Three fused silica lenses, each 38.1 mm across, stand in an aluminium tube with a bore of 38.2 mm. The optical layout wants 42 mm between neighbouring lenses, face to face. Design what keeps them apart.

The tube's own ledge leaves 34 mm open under the lowest lens; nothing higher up may narrow the beam further. The whole stack is dropped in from above by hand and held down by a soft ring under a cap, so the axial force is small. The lenses warm up in use and the tube is water-cooled. Coated faces must not be chipped or scratched at the rim. The cell uses 80 of these a year.

The job is to hold 42 mm squarely, so this is a plain ring, turned from 6061 with both ends faced parallel. An outside diameter of 38.1 mm matches the lenses and slides into the tube with 0.1 mm of play, which keeps the ring upright without binding.

I open the bore to 34 mm, the same as the ledge under the stack, so the ring takes nothing more from the beam. That leaves a wall of 2 mm, ample for the light clamping force, and puts the contact at the very rim of each lens.

All four edges have a 0.3 mm chamfer, so no burr reaches the coating and the ring starts easily in the bore. Aluminium also expands at the same rate as the tube, so warming the head hardly changes the clamping.

The model, in FreeCAD:

```python
"""Lens spacer."""

import FreeCAD as App
import Part
from FreeCAD import Vector

lead = 0.3  # lead-in chamfer
LENS_D = 38.1
SPACER_H = 42

outside = Part.makeCylinder(LENS_D / 2, SPACER_H)
inside = Part.makeCylinder(34 / 2, SPACER_H)
p = outside.cut(inside)

# a lead-in on each rim, outside and inside
rims = [e for e in p.Edges if isinstance(e.Curve, Part.Circle)]
p = p.makeChamfer(lead, rims)

result = p
Part.show(result)
```
